When a paralysed wearer sits in a leg brace, the flesh behind his thigh can press on the upper edges of the rigid cuff without his feeling it; a soft edge is needed there, 50 a year. The cuff's washable lining has an outside radius of 100 mm and ends 14 mm above the rigid shell's upper edge, and a metal bow behind the shell reaches out to 114 mm from the lining's axis, its top 2 mm below that edge. Counting angles from straight outward round the back, the bow covers about 40° to 106° and the shell -10° to 150°, and the piece may reach 40 mm above the shell but carries none of the wearer's weight.

The edges to cover lie between 100 and 114 mm radius. The strip, 15 mm thick and wrapped on the lining, reaches 115 mm: it covers the shell's edge behind the thigh, and ends 1 mm past the bow's. At 12 mm thick it would end at 112 mm, and leave the outer 2 mm of the bow's metal edge bare. Foam is soft enough for skin that cannot feel pressure, and since the shell carries the weight, it need not be firm.

The strip is 30 mm high. Standing on the shell's edge, it has 14 mm of lining to be glued to and rises 16 mm above it, so the thigh meets foam before it can fold over the rim. It spans 140°, from 20° to 160°, well past the bow at both ends. The shell's edge runs on outward from 20° to -10°, about 53 mm at the side of the thigh, with only the lining standing above it; the skin there must be looked at after sitting.

It is cut flat from sheet, about 263 mm long at mid-thickness, and bent round a form. With a plain rectangular section it needs no mould, and the same strip fits either leg.

The part in FreeCAD (millimetres):

```python
"""Thigh bolster.

The origin is on the lining's axis at the strip's mid-height, 15 mm above the shell's upper edge.
The strip's middle lies on +X, which points straight back on the leg: 90° in the brief's angles.
"""

import math
import FreeCAD as App
import Part
from FreeCAD import Vector

THIGH_PAD_R = 100
BOLSTER_T, BOLSTER_H, BOLSTER_ARC = 15, 30, (20, 160)  # thick enough to cover the metal bow, which reaches 114 from the lining's axis


def polar(r, angle, z=0):
    return Vector(r * math.cos(math.radians(angle)), r * math.sin(math.radians(angle)), z)


def sector(r0, r1, start, end, z=0):
    """Part of a ring, counter-clockwise from start to end."""
    outer, inner = ([polar(r, a, z) for a in (start, (start + end) / 2, end)] for r in (r1, r0))
    return Part.Face(Part.Wire([Part.Arc(*outer).toShape(), Part.LineSegment(outer[2], inner[2]).toShape(),
                                Part.Arc(*inner[::-1]).toShape(), Part.LineSegment(inner[0], outer[0]).toShape()]))


def rolled(r, t, arc, width):
    return sector(r - t, r, -arc / 2, arc / 2, -width / 2).extrude(Vector(0, 0, width))


result = rolled(THIGH_PAD_R + BOLSTER_T, BOLSTER_T, BOLSTER_ARC[1] - BOLSTER_ARC[0], BOLSTER_H)
Part.show(result)
```
